- Drive wheel body for a floor robot of 3.15 kg, loaded; two carry it.
- Axial positions are from the middle of the tread, plus toward the drive.
- Tyre: soft TPE, bonded on, 65 mm outside diameter, 16 mm wide, with 1.6 mm grooves. It needs at least 3.5 mm of rubber.
- Axle: steel, 4.4 mm with a knurl, from −7 to +4 mm. It must drive the wheel without a key.
- Bearing: 5 × 11 mm, its face at +4 mm. Only its inner ring may be touched.
- The bearing sits in a fixed boss, 15 mm across, that stands out from the drive's flat face at +9 mm.
- That face ends 21.4 mm from the axle's centre, except toward the motor, where it runs on past the tyre. On that side a pin's seat, 4.6 mm across and 22.8 mm from the axle's centre, stands out to +7.8 mm.
- A wall stands at −10 mm.
- Loads: 15.5 N radial, 0.6 N m peak torque.
- Hair must not find an easy way to the bearing.
- 200,000 a year.

Hair is the problem at the bearing, so the wheel is a dish. Its rim reaches over the fixed boss to +8 mm. Toward the motor this leaves a 1 mm slit to the drive's face. Round the other three quarters of the turn the face ends short of the rim. For about half the turn it ends at a radius of 21.4 mm and the rim begins at 26.6 mm, so hair finds a gap 5.2 mm wide.

The rim alone therefore doesn't keep hair from the bearing, so a collar stands round the boss. It rises from the disc to +8 mm, and is 17 mm inside and 20 mm outside at its tip. That leaves 1 mm to the boss and 1 mm to the drive's face all the way round, and hair then has to turn inward and travel 4 mm along the boss.

A rim of 57 mm leaves 4 mm of tyre. ABS bonds to a suitable TPE, so the injection-moulded wheel goes into the tyre's mould as an insert.

The knurled axle is pressed into a 4.33 mm bore, 8 mm deep. Peak torque puts 0.6/0.0022 = 273 N on its surface, or 273/(π × 4.4 × 8) = 2.5 MPa.

The hub ends in a nose 6.4 mm across and 0.6 mm high, which touches only the bearing's inner ring.

The disc is 2.5 mm thick. Six ribs, 1.4 mm thick and 7 mm high, tie the hub to the rim and avoid a thick section. The wheel draws along its axis without slides.

The model, in FreeCAD:

```python
"""Wheel."""

import math
import FreeCAD as App
import Part
from FreeCAD import Vector

WALL = 2
PLATE = 2.5  # the disc
DRAFT = 0.6
CORNER = WALL / 2
LEAD_IN = 0.35
TRACK = 230
WHEEL_W = 16
RIM_D = 57
ARM_X = 124


def lean(height, draft=DRAFT):
    return abs(height) * math.tan(math.radians(draft))


def spun(*profile):
    """A profile of (radius, z), revolved about an upright axis."""
    points = [Vector(x, 0, z) for x, z in profile]
    face = Part.Face(Part.makePolygon(points + points[:1]))
    return face.revolve(Vector(0, 0, 0), Vector(0, 0, 1), 360)


def rounded(solid, mouth, r=CORNER):
    """A room with its corners rounded, but for those of its open end at height `mouth`."""
    return solid.makeFillet(r, [edge for edge in solid.Edges if edge.CenterOfMass.z < mouth - 0.1])


def seat(d, mouth, floor):
    """A bore with a lead-in at the mouth."""
    lead, r = math.copysign(LEAD_IN, floor - mouth), d / 2
    return spun((0, mouth), (r + LEAD_IN, mouth), (r, mouth + lead), (r, floor), (0, floor))


AXLE_BEARING_Z = (-5, 5)
AXLE_END_D = 4.4
AXLE_KNURL = 0.07

half, r, hub, ribs = WHEEL_W / 2, RIM_D / 2, ARM_X - TRACK / 2 + AXLE_BEARING_Z[0], 1.5
inside, outside = 8.5, 10  # radii at the tip of the collar, which keeps hair from the bearing in the drive's boss
wheel = spun((0, -half), (r, -half), (r - lean(WHEEL_W), half), (r - 1.9, half), (r - 2, ribs), (outside + 0.1, ribs), (outside, half), (inside, half), (inside - 0.1, ribs),
             (4.75, ribs), (4.7, hub - 0.6), (3.2, hub - 0.6), (3.2, hub), (0, hub))

floor = PLATE - half
slope = lean(ribs - floor)
section = [Vector(-r, -0.7, ribs), Vector(-r, 0.7, ribs), Vector(-r, 0.7 + slope, floor), Vector(-r, -0.7 - slope, floor)]
spoke = Part.Face(Part.makePolygon(section + section[:1])).extrude(Vector(2 * r, 0, 0))
spokes = [spoke.rotated(Vector(0, 0, 0), Vector(0, 0, 1), 60 * k) for k in range(3)]

rooms = []
# the collar between the ribs, down to the disc
for r0, r1 in ((5, inside - 0.2), (outside + 0.3, r - 2.2)):
    ring = spun((r0, ribs), (r1, ribs), (r1 - slope, floor), (r0 + slope, floor))
    for bar in spokes:
        ring = ring.cut(bar)
    rooms += [rounded(solid, ribs) for solid in ring.Solids]
wheel = wheel.cut(rooms)

wheel = wheel.cut(seat(AXLE_END_D - AXLE_KNURL, hub, hub - 8))
relief = AXLE_END_D / 2 + 0.2
depth = hub - 8 + half
wheel = wheel.cut(Part.makeCone(relief, relief - lean(depth, 1), depth, Vector(0, 0, -half)))

result = wheel
Part.show(result)
```
